Two wheels of a classroom car share one rod, which turns directly in the car's steel frame. Datum: the car's middle.

- Frame: 2.2 mm holes in two walls, whose outer faces are at ±11.25 mm.
- Wheels: pressed on until the rod's ends meet shoulders in their bores at ±40 mm.
- All hubs, wheels included, slide on in 2.05 mm bores and grip on short lands of 1.888 to 1.972 mm. Every one must be tight, and none may bind in its sliding part.
- Bending: a child's hand and the car's weight put up to 12 N on one wheel, which touches the floor at 32.8 mm.
- Torque: 17 mN·m by hand.
- Indoor use, handled with damp fingers.
- 100,000 a year.

The hubs settle the diameter. It must exceed 1.972 mm to grip in the largest land and stay under 2.05 mm to slide, so the rod is 2 mm nominal, held to 1.985 to 2.035 mm over its plating. Length is 80 mm, shoulder to shoulder.

Bending settles the steel. The load acts 32.8 − 11.25 = 21.6 mm outside the wall, so the stress is 12 × 21.6 / 0.785 = 330 MPa. Annealed C45 yields near 350 MPa, so the rod is hardened to 32 HRC.

Wire is cropped and pointed on a header, hardened, tumbled and nickel plated. The 0.3 mm chamfers lead the rod into hubs and frame. It has no knurls, shoulders or grooves: the lands provide the grip, and a plain rod can pass through the frame from either side.

CAD program (build123d, mm):

```python
"""Axle."""

from build123d import *

LEAD_IN = 0.3
AXLE_D = 2
AXLE_L = 80

with BuildPart() as axle:
    Cylinder(AXLE_D / 2, AXLE_L)
    chamfer(axle.edges().filter_by(GeomType.CIRCLE), LEAD_IN)

result = axle.part
```
